- Hangs a temperature and humidity sensor on a robot's mast and keeps rain off its top and its cable.
- Datum: centre line of the mast's flat face, 109 mm wide, at the level of the sensor's top.
- Four M4 nuts in the face: 38 mm each side, 20 and 140 mm down.
- The sensor is 53 mm across at most, 172 mm long and weighs 160 g. It hangs by an M12 thread, 8 mm long, with its cable coming out on top.
- The cable enters the mast on the centre line, 18.5 mm up.
- A turning camera head passes by: stay within 75 mm of the face.
- 3 g jolts (5 N), full sun. 200 a year.

The cable needs a roof from the sensor to the mast, closed at the front and sides. That is a hood, and sheet metal would need welded corners. I mould it in ASA, which stands sunlight, as one piece with its back plate.

Two hundred a year is little for a mould, so the shape draws straight off the mast's side with 1° of draft and no slides. The hood is open toward the mast, and the cable lies inside it. If its rim only butted against the face, rain that runs down the mast would creep in and follow the cable down to the sensor. I therefore bed the rim in a bead of non-setting sealant along its top and both sides when it is screwed on; the plate stays dry, so that damp can drain behind it. The bracket still comes off for service, and takes a fresh bead when it goes back. Only the sensor's 12.2 mm hole runs across the draw; it is drilled afterwards, 31 mm out. The sensor then clears the 3 mm plate by at least 1.5 mm.

The hood reaches 66 mm out and tapers from 104 to 36 mm. The plate, 96 x 154 mm, spreads the small load over four screws. Inside corners have half the wall as radius. The draft tips the sensor by 1°, which does no harm.

The part in FreeCAD (millimetres):

```python
"""Weather bracket."""

import math
import FreeCAD as App
import Part
from FreeCAD import Vector

WEATHER_OUT = 31
WEATHER_SCREWS = [(y, z) for y in (-38, 38) for z in (-140, -20)]
WALL = 3
DRAFT = 1
CORNER = 0.5  # the radius of inside corners, as a share of the wall
LEAN = math.tan(math.radians(DRAFT))
CLEAR = {2.5: 2.9, 3: 3.4, 4: 4.5, 5: 5.5, 6: 6.6, 8: 9}
X, Y, Z = Vector(1, 0, 0), Vector(0, 1, 0), Vector(0, 0, 1)
HOOD = ((0, 104), (12, 103.6), (60, 52), (66, 36))  # height and width of each section


def weather_hood_outside():
    """y up from the sensor's top, z outward from the mast. Sealant beds the rim at z = 0, along its top and both sides."""
    r = 4
    ways = [X * -1, Y * -1, X, Y]

    # the centres of the four rounded corners at each section
    rims = []
    for z, w in HOOD:
        x, low, high = w / 2 - r, LEAN * z + r, 25 - LEAN * z - r
        rims.append([Vector(-x, low, z), Vector(x, low, z), Vector(x, high, z), Vector(-x, high, z)])

    def arc(rim, k):
        a, b = ways[k], ways[(k + 1) % 4]
        return Part.Arc(rim[k] + a * r, rim[k] + (a + b) * (r / math.sqrt(2)), rim[k] + b * r).toShape()

    def side(rim, k):
        out = ways[(k + 1) % 4] * r
        return rim[k] + out, rim[(k + 1) % 4] + out

    faces = []
    for rim in (rims[0], rims[-1]):
        edges = []
        for k in range(4):
            edges += [arc(rim, k), Part.LineSegment(*side(rim, k)).toShape()]
        faces.append(Part.Face(Part.Wire(edges)))
    for low, high in zip(rims, rims[1:]):
        for k in range(4):
            faces.append(arc(low, k).extrude(high[k] - low[k]))
            a, b = side(low, k)
            d, c = side(high, k)
            faces.append(Part.Face(Part.makePolygon([a, b, c, d, a])))
    return Part.makeSolid(Part.Shell(faces)).removeSplitter()


def weather_hood_inside():
    """The hood's body inset by the wall, with rounded corners."""
    sections = [(z - WALL * share, w / 2 - 1.1 * WALL) for (z, w), share in zip(HOOD, (0, 0.25, 0.5, 1))]
    points = [Vector(x, 0, z) for z, x in sections] + [Vector(-x, 0, z) for z, x in reversed(sections)]
    front = Part.Face(Part.makePolygon(points + points[:1])).extrude(Y * 25)

    top = sections[-1][0]
    points = [
        Vector(-60, WALL, 0),
        Vector(-60, 25 - WALL, 0),
        Vector(-60, 25 - WALL - LEAN * top, top),
        Vector(-60, WALL + LEAN * top, top),
    ]
    profile = Part.Face(Part.makePolygon(points + points[:1])).extrude(X * 120)

    body = front.common(profile).removeSplitter()
    return body.makeFillet(CORNER * WALL, [e for e in body.Edges if e.CenterOfMass.z > 1])


def weather_foot():
    """Rounds the hood into the plate."""
    x, r = -47, CORNER * WALL
    corner = Vector(x, LEAN * WALL, WALL)
    a = Vector(0, -1, 0)
    b = Vector(0, math.sin(math.radians(DRAFT)), math.cos(math.radians(DRAFT)))
    half = math.radians(90 + DRAFT) / 2
    middle = (a + b).normalize()
    start = corner + a * (r / math.tan(half))
    end = corner + b * (r / math.tan(half))
    arc = Part.Arc(start, corner + middle * (r / math.sin(half) - r), end).toShape()
    lines = Part.makePolygon([
        end,
        Vector(x, 2 * LEAN * WALL, 2 * WALL),
        Vector(x, 1, 2 * WALL),
        Vector(x, 1, 0),
        Vector(x, -WALL, 0),
        Vector(x, -WALL, WALL),
        start,
    ])
    return Part.Face(Part.Wire([arc] + lines.Edges)).extrude(X * 94)


def weather_moulding():
    plate = Part.makeBox(96, 154, WALL, Vector(-48, -152, 0))
    uprights = [e for e in plate.Edges if abs(e.BoundBox.ZLength - WALL) < 0.01]
    plate = plate.makeFillet(4, uprights)
    hood = weather_hood_outside().cut(weather_hood_inside())
    body = plate.fuse(hood).removeSplitter()
    body = body.fuse(weather_foot()).removeSplitter()
    for y, z in WEATHER_SCREWS:
        body = body.cut(Part.makeCylinder(CLEAR[4] / 2, WALL, Vector(y, z, 0)))
    return body


bracket = weather_moulding()
seat = Vector(0, LEAN * WEATHER_OUT, WEATHER_OUT)
bracket = bracket.cut(Part.makeCylinder(12.2 / 2, WALL + 0.1, seat, Vector(0, 1, -LEAN)))

result = bracket.removeSplitter()
Part.show(result)
```
